On a lift, the moving end of an energy chain needs a holder on the ram, a 160 mm square steel tube. Measured sideways from the ram's axis and up from the floor with the lift down, the chain's end link has two M5 inserts at 177 and 213 mm, height 276. A cable clamp above it takes one M4 screw at 209 mm, height 314. Both bear on a plane 8 mm behind the ram's axis, and the chain hangs in front of it with its middle 53 mm away. Allow 50 N for chain, hose and cable. A duct on the same side of the ram starts at height 370. Make 200 a year, for a dry cabinet.

Everything bolts to one plane, so a flat plate will do: 4 mm S235, laser-cut and welded by its edge to the side of the ram. It needs no bend.

The arm is 48 mm high and runs 149 mm out from the ram. Its outer end rises to height 330 as a tab for the cable clamp, 40 mm below the duct. The chain's screws pass through 5.5 mm holes, and the clamp's M4 thread is cut in the plate.

The chain hangs in front of the plate, so it twists the arm as well as bending it. 50 N at 55 mm is 2.75 N m, which gives 11 MPa of shear in a 48 × 4 mm strip. Bending at the weld is 50 × 115 / 1,536 = 4 MPa.

CAD program (OpenSCAD, mm):

```openscad
// Chain lug. Welded to the ram.

$fn = 96;

CLEAR_5 = 5.5;
RAM = 160;
CHAIN_X = 195;
CHAIN_Y = 8;
CHAIN_END = [CHAIN_X, 290];
LUG_T = 4;
LUG_R = 5;
CLIP_EAR = 14;
CLAMP_D = 4;
eps = 0.01;

x = CHAIN_END[0];
z = CHAIN_END[1];

// x, z of the two screws in an end link, and of the cable clamp's above it.
CHAIN_SCREWS = [[x - 18, z - 14], [x + 18, z - 14]];
CLAMP_SCREW = [x + CLIP_EAR, z + 24];

module drilled(places, d, depth) {
    for (p = places)
        translate([p[0], p[1], -eps])
            cylinder(d = d, h = depth + 2 * eps);
}

// Rounded at every corner but the two that meet the ram.
module outline() {
    run_out = 2 * LUG_R;
    difference() {
        offset(r = LUG_R) offset(delta = -LUG_R)
            offset(r = -LUG_R) offset(delta = LUG_R)
                polygon([
                    [RAM / 2 - run_out, z - 48],
                    [x + 34, z - 48],
                    [x + 34, z + 40],
                    [x - 28, z + 40],
                    [x - 28, z],
                    [RAM / 2 - run_out, z]
                ]);
        translate([RAM / 2 - run_out - 1, z - 49])
            square([run_out + 1, 50]);
    }
}

module lug() {
    translate([0, CHAIN_Y + LUG_T, 0])
        rotate([90, 0, 0])
            difference() {
                linear_extrude(LUG_T) outline();
                drilled(CHAIN_SCREWS, CLEAR_5, LUG_T);
                drilled([CLAMP_SCREW], CLAMP_D, LUG_T);
            }
}

lug();
```
